The lower ring of a helicopter's swashplate must rise and tilt, but not turn with the rotor. A pin on the ring runs in this guide. Datum: midway between the guide's two screws, on its mounting face; y up.

- It mounts on an upright face 20 wide, from y = -5 to 5, with M3 threads at x = ±5.
- The pin is 4 mm steel, square to the face. At rest it is at y = 50, and it reaches 12 mm out from the face.
- The pin travels up to 12.9 mm up and down from there. It also tilts up to 8 degrees and slides along its own axis.
- Bearing drag pushes it sideways with up to 20 N.
- No lubrication, in spray and dust. Play at the pin adds slop to the controls, so keep it near 0.2 mm.
- 100 are needed each year.

A steel pin that slides dry suits acetal, which also ignores water. The piece is a flat 5 mm plate with every feature square to its face, so it mills easily from a block.

The slot is 4.2 wide for the 4 mm pin. It lets the pin's centre travel 14 mm each way, about 1 mm more than the motion needs. Its upper end is closed, so the two sides hold each other, and 4.9 mm of material remains above it.

The plate is 20 wide at the foot, like its mounting face, and narrows to 14 at the top, where the bending is least. Even if one side of the slot bore the 20 N alone, with the pin at its highest, it would see 20 × 27/(5 × 6.6²/6) = 15 MPa at the slot's foot. Two 3.4 holes take the M3 screws.

The part in OpenSCAD (millimetres):

```openscad
// Swash guide. Origin: between its screws; y is up.

$fn = 96;

CLEAR_3 = 3.4;
SWASH_Z = 628;
SWASH_DROP = 13;
TOP_Z = 560;
TOP_T = 10;
GUIDE_T = 5;
GUIDE_SCREWS = [-5, 5];

pin = SWASH_Z - SWASH_DROP - TOP_Z - TOP_T / 2;
eps = 0.01;

// A closed outline, with its corners rounded.
module outline(points, radius) {
    offset(r = radius)
        offset(delta = -radius)
            polygon(points);
}

// An upright slot, centred on the origin.
module slot(center_to_center, width) {
    hull()
        for (y = [-center_to_center / 2, center_to_center / 2])
            translate([0, y])
                circle(d = width);
}

module guide() {
    difference() {
        linear_extrude(GUIDE_T)
            outline([[-10, -5], [10, -5], [10, 8], [7, pin + 21], [-7, pin + 21], [-10, 8]], radius = 2);

        translate([0, pin, -eps])
            linear_extrude(GUIDE_T + 2 * eps)
                slot(28, 4.2);

        for (x = GUIDE_SCREWS)
            translate([x, 0, -eps])
                cylinder(d = CLEAR_3, h = GUIDE_T + 2 * eps);
    }
}

guide();
```
